This crosshead ties three sliding rods together and carries a tool. Datum: centre of the underside, Z up; the tool face lies at Z = 8.

- Piston rod on the axis: 9.97 mm, flats 9 mm; M6 screw with a 10 × 4 mm head, 5.8 kN of preload.
- Guide rods at (13, 13) and (−13, −13): 5.96 mm, flats 5 mm; M3 screws with 5.5 × 3 mm heads. They run in fixed bushes, so their pitch must adjust.
- All rod ends stand 1.2 mm above the underside.
- Tool, on a 22 mm circle: M5 screws on the guide rods' diagonal, 5 mm dowels on the other. A 14 mm centring recess. No screw head above the face.
- A key must reach threads below at (13, −13) and (−13, 13).
- Loads: an estimated 15 N m of tilt in hard landings, or 132 N across, 22 mm above the tool face, with 1.5 N m of twist.
- Light. 1,500 a year.

6061-T6 plate, milled from two sides and anodised, keeps the moving mass low.

The piston rod is centred in a 10 mm seat. The guide rods get 6.4 mm seats, so each can float at least 0.12 mm each way until its screw is tight and settle where its bush wants it; the seats' rounded corners set that limit. All three seats have flats, which hold the rods while the screws are turned.

The 14 mm tool recess is 4.2 mm deep and doubles as the counterbore for the M6 head. That leaves a 2.6 mm web, squeezed directly between head and rod end, so it isn't bent by the preload. Hard landings are still to be tested. The M3 heads are sunk 3.4 mm.

For the tool there are two M5 threads, one round dowel hole and one slot 0.3 mm longer towards the first. The slot takes up error in the dowels' pitch and still stops the tool from turning. Two 7.5 mm holes let the key through.

CAD program (FreeCAD, mm):

```python
"""Yoke."""

import math

import FreeCAD as App
import Part
from FreeCAD import Vector

CORNER_PITCH = 26  # ISO 21287 mounting square
FLANK_R = 16  # the side faces curve in beyond the corner holes
CORNER_R = 1.5
EDGE = 0.3  # edge break
SLOT_MOUTH = 5.2
SLOT_W = 6.6
SLOT_H = 3.3
SLOT_FLOOR = 14.45  # from the axis
SLOT_LIP_R = 0.5
SLOT_ANGLES = (0, 90, 180)
M5 = (5, 0.8, 4.2)
YOKE_W = 39
YOKE_T = 8
NOTCH_R = 1.6
SEAT_H = 1.2  # each rod stands in a seat whose flats keep it from turning
ROD_SEAT = (10, 9.3)  # diameter and flats; centres the piston rod
GUIDE_SEAT = (6.4, 5.4)  # a guide rod floats by at least 0.12 each way until its screw is tight
RECESS_D, RECESS_H = 14, 4.2  # centring recess, holds the screw's head
YOKE_SCREW_HOLE = 6.4  # ISO 273 fine; leaves the rod's end a wide face on the web
GUIDE_SCREW_HOLE, GUIDE_SCREW_BORE_D, GUIDE_SCREW_BORE_H = 3.4, 6.5, 3.4
ACCESS_D = 7.5  # a key reaches the front mounting threads
TOOL_CIRCLE = 22  # two M5 and two dowel holes
DOWEL_D = 5
DOWEL_HOLE = DOWEL_D + 0.03  # slip fit on a stock m6 dowel
DOWEL_SLOT = 0.3  # the second hole is this much longer towards the first, and takes up the error of their pitch
JAW_TURN = 45
GUIDE_CORNERS = [(s * CORNER_PITCH / 2, s * CORNER_PITCH / 2) for s in (-1, 1)]
SCREW_CORNERS = [(x, -y) for x, y in GUIDE_CORNERS]  # over the threads that a key must reach
TOOL_THREADS = [(s * TOOL_CIRCLE / math.sqrt(8), s * TOOL_CIRCLE / math.sqrt(8)) for s in (-1, 1)]
TOOL_DOWELS = [(x, -y) for x, y in TOOL_THREADS]
DOWEL_HOLE_AT, DOWEL_SLOT_AT = TOOL_DOWELS


def uprights(body, where):
    """The upright edges of a prism whose (x, y) passes the test."""
    return [e for e in body.Edges if e.BoundBox.ZLength > 0.5 and where(e.CenterOfMass.x, e.CenterOfMass.y)]


def rim(body, spot, reach, z):
    """The edges at height z around a spot."""
    centre = Vector(spot[0], spot[1], z)
    return [e for e in body.Edges
            if abs(e.CenterOfMass.z - z) < 0.01 and e.CenterOfMass.distanceToPoint(centre) < reach]


def turned(*outline):
    """A body of revolution about z from (diameter, z) corners."""
    points = [Vector(d / 2, 0, z) for d, z in outline]
    face = Part.Face(Part.makePolygon(points + points[:1]))
    return face.revolve(Vector(0, 0, 0), Vector(0, 0, 1), 360)


def stepped_hole(*steps, lead=EDGE):
    """The room of a hole that runs from z = 0 down through (diameter, depth) steps, with a lead-in."""
    outline, top = [(0, 0), (steps[0][0] + 2 * lead, 0)], lead
    for d, depth in steps:
        outline += [(d, -top), (d, -depth)]
        top = depth
    return turned(*outline, (0, -top))


def from_above(hole, spots, z):
    return [hole.translated(Vector(x, y, z)) for x, y in spots]


def blank_profile(width, height):
    """A square whose two side faces curve in towards the corners."""
    length = CORNER_PITCH + 2 * FLANK_R
    section = Part.makeBox(width, length, height, Vector(-width / 2, -length / 2, 0))
    section = section.makeFillet(FLANK_R, uprights(section, lambda x, y: True))
    section = section.common(Part.makeBox(2 * width, width, height, Vector(-width, -width / 2, 0)))
    return section.makeFillet(CORNER_R, uprights(section, lambda x, y: abs(y) > width / 2 - 0.01))


def profile(width, height, inner_r):
    """The section of the cylinder below, which the yoke continues, with its three T-slots."""
    half, roof, undercut = width / 2, SLOT_FLOOR + SLOT_H, (SLOT_W - SLOT_MOUTH) / 2
    wall = [(SLOT_FLOOR, SLOT_W / 2), (roof - undercut / 2, SLOT_W / 2), (roof + undercut / 2, SLOT_MOUTH / 2), (width, SLOT_MOUTH / 2)]
    points = [Vector(x, -y, 0) for x, y in wall] + [Vector(x, y, 0) for x, y in reversed(wall)]
    slot = Part.Face(Part.makePolygon(points + points[:1])).extrude(Vector(0, 0, height))
    slot = slot.makeFillet(inner_r, uprights(slot, lambda x, y: x < roof))
    slot = slot.makeFillet(SLOT_LIP_R, uprights(slot, lambda x, y: roof < x < half and abs(y) < SLOT_MOUTH / 2 + 0.01))
    section = blank_profile(width, height)
    for angle in SLOT_ANGLES:
        section = section.cut(slot.rotated(Vector(0, 0, 0), Vector(0, 0, 1), angle))
    return section.makeFillet(SLOT_LIP_R, uprights(
        section, lambda x, y: max(abs(x), abs(y)) > half - 0.01 and min(abs(x), abs(y)) < SLOT_W))


def rod_seat(d, flats):
    r, y = d / 2, flats / 2
    x = math.sqrt(r ** 2 - y ** 2)
    wire = Part.Wire([
        Part.makeLine(Vector(-x, -y, 0), Vector(x, -y, 0)),
        Part.Arc(Vector(x, -y, 0), Vector(r, 0, 0), Vector(x, y, 0)).toShape(),
        Part.makeLine(Vector(x, y, 0), Vector(-x, y, 0)),
        Part.Arc(Vector(-x, y, 0), Vector(-r, 0, 0), Vector(-x, -y, 0)).toShape(),
    ])
    seat = Part.Face(wire).extrude(Vector(0, 0, SEAT_H))
    return seat.makeFillet(NOTCH_R, uprights(seat, lambda x, y: abs(y) > flats / 4))


def dowel_slot():
    x, r = DOWEL_SLOT / 2, DOWEL_HOLE / 2
    wire = Part.Wire([
        Part.makeLine(Vector(-x, -r, 0), Vector(x, -r, 0)),
        Part.Arc(Vector(x, -r, 0), Vector(x + r, 0, 0), Vector(x, r, 0)).toShape(),
        Part.makeLine(Vector(x, r, 0), Vector(-x, r, 0)),
        Part.Arc(Vector(-x, r, 0), Vector(-x - r, 0, 0), Vector(-x, -r, 0)).toShape(),
    ])
    slot = Part.Face(wire).extrude(Vector(0, 0, YOKE_T))
    slot = slot.rotated(Vector(0, 0, 0), Vector(0, 0, 1), -JAW_TURN)
    return slot.translated(Vector(*DOWEL_SLOT_AT, 0))


yoke = profile(YOKE_W, YOKE_T, NOTCH_R)
yoke = yoke.makeChamfer(EDGE, [e for e in yoke.Edges if e.BoundBox.ZLength < 0.01])
yoke = yoke.cut(from_above(stepped_hole((RECESS_D, RECESS_H), (YOKE_SCREW_HOLE, YOKE_T)), [(0, 0)], YOKE_T))
guide_hole = stepped_hole((GUIDE_SCREW_BORE_D, GUIDE_SCREW_BORE_H), (GUIDE_SCREW_HOLE, YOKE_T))
yoke = yoke.cut(from_above(guide_hole, GUIDE_CORNERS, YOKE_T))
for spots, d in ((SCREW_CORNERS, ACCESS_D), (TOOL_THREADS, M5[0]), ([DOWEL_HOLE_AT], DOWEL_HOLE)):
    yoke = yoke.cut(from_above(stepped_hole((d, YOKE_T)), spots, YOKE_T))
yoke = yoke.cut(dowel_slot())
yoke = yoke.makeChamfer(EDGE, rim(yoke, DOWEL_SLOT_AT, DOWEL_HOLE, YOKE_T))
for spot, (d, flats) in [((0, 0), ROD_SEAT)] + [(corner, GUIDE_SEAT) for corner in GUIDE_CORNERS]:
    yoke = yoke.cut(rod_seat(d, flats).translated(Vector(*spot, 0)))
    yoke = yoke.makeChamfer(EDGE, rim(yoke, spot, d / 2 + 0.01, 0))

result = yoke
Part.show(result)
```
